Ten a year are wanted of the base for a bent tube arm that tows hoses and cables behind a travelling machine head.

Datum: the arm's axis where it meets the head's rear plate; z up.
- Rear plate: steel, 30 mm thick, with two M12 threads at z ±50.
- Arm: weldable steel tube, 42.4 × 4 mm, standing square to the plate. Its end must sit 12 mm off the plate.
- A valve block stands on the same plate, 80 mm to one side of the axis.
- Load, at the arm's far end: 110 N down, 600 mm out from the plate and 260 mm from the axis towards the valve block's side, plus 78 N of arm weight about 500 mm out. The hoses also drag with 100 N sideways, 600 mm out and 900 mm up.
- The arm must unbolt in one piece with its base.
- Indoors, in dust and scale.

The tube must stand 12 mm off the plate, so the base is a piece of 12 mm flat bar with the tube welded to its middle. 70 × 12 mm S235 is a stock section, and sawing it to 140 mm leaves only two holes to drill.

- The 13.5 mm holes lie 100 mm apart, to suit the M12 threads. The screw heads start 41 mm from the axis and the tube ends at 21 mm, which leaves 20 mm for the weld and a key.
- The weights tip the arm with about 105 N m. Pivoting on the lower edge, the upper screw holds this with about 0.9 kN.
- The sideways drag adds 60 N m about the upright. Over half the 70 mm width, that is another 0.9 kN a screw. With 1.8 kN the plate bends between screw and tube with 52 N m, or about 31 MPa.
- The drag, 900 mm up, also twists the foot on the plate with 90 N m, and the 110 N, 260 mm to the side, can add 29 N m. Over the 100 mm between the screws, 119 N m is about 1.2 kN across each screw. Friction takes it: a screw tightened to 30 kN, less the 1.8 kN, holds 2.8 kN even at a coefficient of 0.1.
- The width stays 45 mm clear of the valve block.

The model, in FreeCAD:

```python
"""Tow foot, drawn about the middle of the bar: z up, y out from the head's plate.

The plate's face lies at y = -6; the bar's "upper" face, at y = 6, is the outer one, which takes the tube.
"""

import FreeCAD as App
import Part
from FreeCAD import Vector

Y = Vector(0, 1, 0)
CLEARANCE = {4: 4.5, 5: 5.5, 6: 6.6, 8: 9, 10: 11, 12: 13.5, 16: 17.5, 20: 22, 24: 26}


def row(count, pitch):
    """Evenly spaced places about zero."""
    return [(k - (count - 1) / 2) * pitch for k in range(count)]


def grid(columns, x_pitch, rows, y_pitch, centre=(0, 0)):
    return [(centre[0] + x, centre[1] + y) for y in row(rows, y_pitch) for x in row(columns, x_pitch)]


TOW_SCREWS = grid(1, 0, 2, 100)
TOW_FOOT = (70, 12, 140)


def flat_bar(width, height, length):
    return Part.makeBox(width, height, length, Vector(-width / 2, -height / 2, -length / 2))


def make_tow_foot():
    height = TOW_FOOT[1]
    piece = flat_bar(*TOW_FOOT)
    holes = [
        Part.makeCylinder(CLEARANCE[12] / 2, height, Vector(across, -height / 2, along), Y)
        for across, along in TOW_SCREWS
    ]
    return piece.cut(holes)


result = make_tow_foot()
Part.show(result)
```
